I need the piece that ties a track frame to the chassis beside the travel motor of a tracked demolition robot. Take the motor's axis as datum.

The chassis side and the frame's inner plate are upright, parallel and 49 mm apart. Both are steel and will be welded. One piece goes ahead of the motor and one behind. The motor is 150 mm in diameter and stands 34 mm into the gap. At 100 mm from the axis, both plates overlap from 50 mm below it to 75 mm above. The motor's screws sit in six M10 threads through the frame's plate, on a 222 mm circle, with one level with the axis on each side.

The motor's torque reaction reaches 1,000 N m and has to pass into the chassis here. Hoses come out of the chassis level with the motor. Expect mud and water. We build 150 machines with four pieces each, so 600 a year.

The torque becomes a vertical couple between the two pieces, so each one is a plain upright plate across the gap: 49 mm wide, 115 mm high and 10 mm thick.

Set 90 to 100 mm from the axis, they stand 190 mm apart between centres and leave 15 mm beside the motor. Each takes 1,000 / 0.19 = 5.3 kN. Shear is 5,300 / (115 × 10) = 4.6 MPa, so stress does not decide the size. The height gives long welds and holds the frame plate square to the chassis.

A rectangle laser-cut from S355 needs no bend or hole. It welds readily to both neighbours and is painted with them. On the frame's plate, though, an M10 thread opens 6 mm from each piece's outer face. Leave the outer fillet out there, from 15 mm below the axis to 15 mm above it; 115 + 85 = 200 mm of weld remains.

The part in CadQuery (millimetres):

```python
"""Drive brace, drawn lying flat: x runs up from its lower edge, which sits 50 below the motor's axis, y across the gap from its middle, and z through the thickness."""

import cadquery as cq

TRACK_Y = 290
FRAME_W = 130
FRAME_T = 10
BRACE_H = 115
CHASSIS_W = 352

BRACE_W = TRACK_Y - (FRAME_W + CHASSIS_W) / 2
length = BRACE_H
width = BRACE_W
thickness = FRAME_T

plate = cq.Workplane("XY").box(length, width, thickness, centered=(False, True, False))

result = plate
```
